A robot's welding torch has a bent neck that must plug in by hand and always return to the same angle. The part that receives it is potted in epoxy, on a jig that sets its angle, in an insulating bush, bored 17 mm for the first 36 mm from the rear and 19 mm from there to the front at 86 mm, where the neck's insulation enters by 3 mm. It carries 250 A, argon at 0.3 bar and a 1.2 mm wire. At the rear comes the hose's M12 x 1 male end. The neck is a tube, 15 mm outside and 9 mm inside, that stops at 50 mm and has a 3 mm wide key, 12 mm long, from 70 to 82 mm. A 4.4 mm clamping point reaches the neck at 58 mm, 12° clockwise from the key as seen from the front, and blow-out air arrives through a 3 mm hole at 46 mm, 60° the other way. Need: 5,000 yearly.

The part is a stepped sleeve, turned from brass C360, which conducts well enough and cuts cleanly. Beside the clamping point's hole about 94 mm² of metal is left, so 250 A gives 2.7 A/mm².

The neck slides into a 15.03 mm bore, 33 mm deep, which keeps it straight. At the bottom a recess of 13.2 mm, 1.15 mm deep, holds an O-ring of 1.5 mm cord. The neck's end squeezes it and seals the gas.

A slot through the wall fits the key within 0.02 mm and so fixes the angle. Its mouth flares to 5.5 mm, so that the neck finds its way in by feel. The clamping point passes through a 5 mm hole without touching. The air hole lies behind the O-ring, where it opens into the 9 mm gas way. The rear is tapped M12 x 1 for the hose.

The model, in OpenSCAD:

```openscad
// Neck socket. z runs forward along the bore; the rear, from which the brief counts, lies at z = 160, and the key on +x.

$fn = 96;
eps = 0.01;

PLAY = 0.03;
GROOVE_DEPTH = 1.15;

BRACKET_END = 192;
SOCKET_START = 160;
SOCKET_END = 243;
SOCKET_D = 19;
NECK_START = 210;
NECK_D = 15;
NECK_WALL = 3;
HOSE_THREAD = 12;
HOSE_PITCH = 1;
KEY_WIDTH = 3;
LEAD = 0.3;

REAR_R = (17 - 0.2) / 2;
FRONT_R = (SOCKET_D - 0.06) / 2;
STEP = BRACKET_END + 4;
BORE_R = NECK_D / 2 - NECK_WALL;
RELIEF_R = 13.2 / 2;
RELIEF_START = NECK_START - GROOVE_DEPTH;
NECK_R = (NECK_D + PLAY) / 2;


// The turned piece, every outer edge chamfered.
module socket() {
    rotate_extrude()
        polygon([
            // outside
            [REAR_R - LEAD, SOCKET_START],
            [REAR_R, SOCKET_START + LEAD],
            [REAR_R, STEP],
            [FRONT_R - LEAD, STEP],
            [FRONT_R, STEP + LEAD],
            [FRONT_R, SOCKET_END - LEAD],
            [FRONT_R - LEAD, SOCKET_END],
            // inside
            [NECK_R + LEAD, SOCKET_END],
            [NECK_R, SOCKET_END - LEAD],
            [NECK_R, NECK_START],
            [RELIEF_R + LEAD, NECK_START],
            [RELIEF_R, NECK_START - LEAD],
            [RELIEF_R, RELIEF_START],
            [BORE_R + LEAD, RELIEF_START],
            [BORE_R, RELIEF_START - LEAD],
            [BORE_R, SOCKET_START]
        ]);
}


// Rounds the outer corners, then the inner ones.
module rounded(r) {
    offset(r = -r) offset(delta = r)
        offset(r = r) offset(delta = -r)
            children();
}


// key slot with its lead-in
module key_slot() {
    v = KEY_WIDTH / 2 + 0.01;
    translate([NECK_D / 2 - 1, 0, SOCKET_END])
        rotate([90, 0, 90])
            linear_extrude(4)
                rounded(1.3)
                    polygon([
                        [4, 7], [4, 2], [v, -2], [v, -14],
                        [-v, -14], [-v, -2], [-4, 2], [-4, 7]
                    ]);
}


// The hose nipple's thread, with its core drilled deeper.
module hose_nipple(depth) {
    translate([0, 0, SOCKET_START - eps]) {
        cylinder(d = HOSE_THREAD, h = depth + eps);
        cylinder(d = HOSE_THREAD - HOSE_PITCH, h = depth + ceil(3.5 * HOSE_PITCH) / 2 + eps);
    }
}


// A radial hole for the clamping point or the blow-out air; its depth counts inward from the diameter SOCKET_D.
module cross_hole(angle, z, d, depth) {
    rotate([0, 0, angle])
        translate([SOCKET_D / 2 - depth, 0, z])
            rotate([0, 90, 0])
                cylinder(d = d, h = depth + eps);
}


difference() {
    socket();
    key_slot();
    hose_nipple(10);
    cross_hole(-12, 218, 5, 3);  // knob's point
    cross_hole(60, 206, 3, 6);   // air port
}
```
